- Job: close the blind end of a 50 mm air cylinder and house its air ways and two adjusting valves.
- All depths run from the face that the piston meets, away from the piston.
- Barrel: internal M52 x 1, end face at depth 7.5, outside 55; O-ring 48 x 1.5 in a mouth of 52.4.
- Seal carrier: spigot 25.6 h7 at depth 7.5 to 11; its outer seal runs in a 38 bore down to 5.
- A 22 mm cushion plug enters to depth 23.
- R1/4 fittings on top and both sides at depth 18.5, with 11 of full thread.
- Two valve sleeves, M9 x 0.75, 45 degrees either side of top, at depth 18.5; needle seats 4 across, 15 from the axis.
- Free room: 50 deep, 70 wide.
- 10 bar inside, weld spatter outside.
- Quantity: 5,000 a year.

This cap is a thick block with holes in it: nearly 17 mm of metal lies between pocket and flats. Pressure die casting leaves pores in such a section, and the drillings would open them to the air. I use an investment casting in A356, with spigot, seats and ports machined.

Length follows from the plug. It reaches 23 deep, the pocket goes to 25.5, and a 3 mm floor closes it at 28.5. At 10 bar that floor sees about 0.75 × 1 × 11.1² / 3² = 10 MPa. The pocket's last 2 mm stay as cast, because nothing fits there.

Five flats of an octagon, 57 across, face the three ports and two valves. The R1/4 threads need 11 of full depth plus the tap's lead and chip room, so their drillings end 13 from the axis. That leaves 1.4 to the pocket, so they are finished flat: the point of an ordinary 118° drill is 3.5 long and would break through.

CAD program (build123d, mm):

```python
"""Rear cap."""

import functools
import math
from build123d import *

ROD_D = 20
LEAD = 0.5  # lead-in chamfers
CAP_AF = 57
CAP_D = 60
SPIGOT_L = 7.5
SPIGOT_THREAD = 52
SPIGOT_CHAMFER = 0.7
SPIGOT_COLLAR, SPIGOT_ROOT = 0.7, 50  # the collar keeps the O-ring clear of the barrel's flare; the root stretches it 4 %
GLAND_W = 1.85  # groove for a 1.5 cord
CHECK_BORE, CHECK_BORE_L = 38, 5
CARRIER_FLOOR = 7.5
CARRIER_SEAT, CARRIER_SEAT_L = 25.5, 3.8
SEAT_LEAD = 0.3
POCKET_D = 23.2  # takes the cushion plug
GALLERY_D = 36.6  # the ring under the carrier's head joins three ports and the speed throttle
WAY_D, WAY_R = 4.2, 16.6  # drilled from that ring to each of them
SPOT_R = 28  # spot faces, from the rod's axis
PORT_ANGLES = (0, 90, -90)  # from the top, which is +Y, toward +X
PORT_D, PORT_PITCH, PORT_DRILL = 13.157, 1.337, 11.5
PORT_USEFUL = 11  # full thread for the longest R1/4 of ISO 7-1
TAP_LEAD = 1.5  # pitches of a short-lead tap's chamfer, and as many of chip room under it
PORT_THREAD_R = SPOT_R - PORT_USEFUL - TAP_LEAD * PORT_PITCH
PORT_FLOOR_R = PORT_THREAD_R - TAP_LEAD * PORT_PITCH
PORT_MOUTH = 14
PORT_SPOT = 17
SPEED_ANGLE, CUSHION_ANGLE = 45, -45
SLEEVE_SPOT = 13
SLEEVE_THREAD = 9
SLEEVE_DRILL = 8.3
SLEEVE_TAP_L = 9
SMALL_CORD, SMALL_CORD_ROOM = 1, 0.8  # O-rings of the needles and their sleeves
SEAT_D, SEAT_R, SEAT_RIM = 4, 15, 1
BYPASS_D, BYPASS_R, BYPASS_LEAN = 2.2, 23.5, 17  # from the chamber to the cushion needle, below its sleeve
BYPASS_SPOT, BYPASS_SPOT_L = 3, 0.7  # a square start for its drill
REAR_PORT, REAR_NEEDLES = 18.5, (18.5, 18.5)
REAR_L = 28.5
REAR_CONE_D, REAR_CONE_Z = 55.5, 11
REAR_FACE_D, REAR_CHAMFER = 56, 1.5
REAR_FLOOR, POCKET_FILLET = 3, 1.5
POCKET_BORED_Z, POCKET_CORED = 23, 22.2  # the pocket's last 2 stay as cast
UP = (Align.CENTER, Align.CENTER, Align.MIN)


def tan(degrees):
    return math.tan(math.radians(degrees))


def half_section(*points, rounds=()):
    """Half of a round piece's section, from (diameter, z) corners; rounds: (corner's index, radius)."""
    with BuildSketch(Plane.XZ) as half:
        Polygon(*[(d / 2, z) for d, z in points], align=None)
        for index, radius in rounds:
            d, z = points[index]
            fillet(half.vertices().sort_by_distance((d / 2, z, 0))[0], radius)
    return half.sketch


def radial(angle, z, r):
    """A plane r from a cap's axis that looks outward, at an angle from the top."""
    out = Vector(math.sin(math.radians(angle)), math.cos(math.radians(angle)), 0)
    return Plane(out * r + Vector(0, 0, z), x_dir=(0, 0, 1), z_dir=out)


def bypass(side):
    """Mouth and direction of the cushion bypass. side: -1 here, which puts the cushion needle 45 degrees from the top toward +X."""
    mouth = radial(side * CUSHION_ANGLE, 0, BYPASS_R)
    return mouth.origin, (Vector(0, 0, 1) - mouth.z_dir * tan(BYPASS_LEAN)).normalized()


def bypass_length(cushion_z):
    return (cushion_z - SLEEVE_DRILL / 2 + BYPASS_D / 2) / math.cos(math.radians(BYPASS_LEAN))


def flats():
    """Six flats of an octagon: five for the ports and needles, and one underneath."""
    with BuildSketch() as outline:
        RegularPolygon(CAP_AF / 2, 8, major_radius=False, rotation=22.5)
        Rectangle(CAP_AF, CAP_AF / 2, align=(Align.CENTER, Align.MAX))
    return outline.sketch


def groove(root, outside, z, width):
    """Section of a plain groove that starts at z."""
    return half_section((root, z), (outside, z), (outside, z + width), (root, z + width))


SPIGOT = [(SPIGOT_THREAD - 2 * SPIGOT_CHAMFER, 0), (SPIGOT_THREAD, SPIGOT_CHAMFER), (SPIGOT_THREAD, SPIGOT_L)]
SPIGOT_GLAND_Z = SPIGOT_L - SPIGOT_COLLAR - GLAND_W
POCKET_Z = CARRIER_FLOOR + CARRIER_SEAT_L
CAP_MOUTH = [
    (CHECK_BORE + LEAD, 0), (CHECK_BORE, 2 * LEAD), (CHECK_BORE, CHECK_BORE_L),  # the check seal's bore
    (GALLERY_D, CARRIER_FLOOR), (CARRIER_SEAT + SEAT_LEAD, CARRIER_FLOOR), (CARRIER_SEAT, CARRIER_FLOOR + SEAT_LEAD), (CARRIER_SEAT, POCKET_Z),
    (POCKET_D + 2 * LEAD, POCKET_Z), (POCKET_D, POCKET_Z + 2 * LEAD),
]
VALVE_STEPS = [  # each needle's bore, from the pocket outward: seat, room, thread, O-ring's recess, spot face
    (SEAT_D, ROD_D / 2), (SLEEVE_DRILL, SEAT_R), (SLEEVE_THREAD, SPOT_R - SLEEVE_TAP_L), (SLEEVE_THREAD + 2 * SMALL_CORD, SPOT_R - SMALL_CORD_ROOM), (SLEEVE_SPOT, SPOT_R),
]


def spigot():
    """A cap's thread for the barrel, with the O-ring's groove and its collar."""
    with BuildPart() as end:
        revolve(half_section((0, 0), *SPIGOT, (0, SPIGOT_L)), Axis.Z)
        revolve(groove(SPIGOT_ROOT, CAP_D, SPIGOT_GLAND_Z, GLAND_W), Axis.Z, mode=Mode.SUBTRACT)
    return end.part


def ways_from_gallery(port_z, speed_z, side):
    """Angle and depth of each drilling that leaves the gallery."""
    return [*((angle, port_z - WAY_D / 2) for angle in PORT_ANGLES), (side * SPEED_ANGLE, speed_z - SEAT_D / 2 - SEAT_RIM)]


def air_ways(port_z, speed_z, cushion_z, side):
    """What is drilled into a cap: three ports, two needle bores with their seats, the ways between them, and the cushion bypass."""
    with BuildPart() as ways:
        for angle in PORT_ANGLES:
            with Locations(radial(angle, port_z, PORT_FLOOR_R)):
                Cylinder(PORT_DRILL / 2, CAP_D / 2, align=UP)
            with Locations(radial(angle, port_z, PORT_THREAD_R)):
                Cylinder(PORT_D / 2, CAP_D / 2, align=UP)
            with Locations(radial(angle, port_z, SPOT_R - (PORT_MOUTH - PORT_D) / 2)):
                Cone(PORT_D / 2, PORT_D / 2 + 2, 2, align=UP)
            if angle:
                with Locations(radial(angle, port_z, SPOT_R)):
                    Cylinder(PORT_SPOT / 2, CAP_D / 2, align=UP)
        for angle, z in ((side * SPEED_ANGLE, speed_z), (side * CUSHION_ANGLE, cushion_z)):
            for d, r in VALVE_STEPS:
                with Locations(radial(angle, z, r)):
                    Cylinder(d / 2, CAP_D / 2 - r + 1, align=UP)
        for angle, depth in ways_from_gallery(port_z, speed_z, side):
            with Locations(radial(angle, CHECK_BORE_L, WAY_R).origin):
                Cylinder(WAY_D / 2, depth - CHECK_BORE_L, align=UP)
        mouth, along = bypass(side)
        with Locations(Plane(mouth - along, z_dir=along)):
            Cylinder(BYPASS_SPOT / 2, BYPASS_SPOT_L + 1, align=UP)
            Cylinder(BYPASS_D / 2, bypass_length(cushion_z) + 1, align=UP)
    return ways.part


@functools.cache
def rear_cap_body():
    """The rear cap's outside as it is cast."""
    with BuildPart() as body:
        revolve(half_section(
            (0, SPIGOT_L), (REAR_CONE_D, SPIGOT_L), (CAP_D, REAR_CONE_Z), (CAP_D, REAR_L - REAR_CHAMFER), (REAR_FACE_D, REAR_L), (0, REAR_L)), Axis.Z)
        extrude(flats(), amount=REAR_L, mode=Mode.INTERSECT)
    return body.part


REAR_POCKET = [(POCKET_D, POCKET_BORED_Z), (POCKET_CORED, POCKET_BORED_Z + LEAD), (POCKET_CORED, REAR_L - REAR_FLOOR), (0, REAR_L - REAR_FLOOR)]

with BuildPart() as cap:
    add([rear_cap_body(), spigot()])
    revolve(half_section((0, 0), *CAP_MOUTH, *REAR_POCKET, rounds=[(-2, POCKET_FILLET)]), Axis.Z, mode=Mode.SUBTRACT)
    add(air_ways(REAR_PORT, *REAR_NEEDLES, -1), mode=Mode.SUBTRACT)

result = cap.part
```
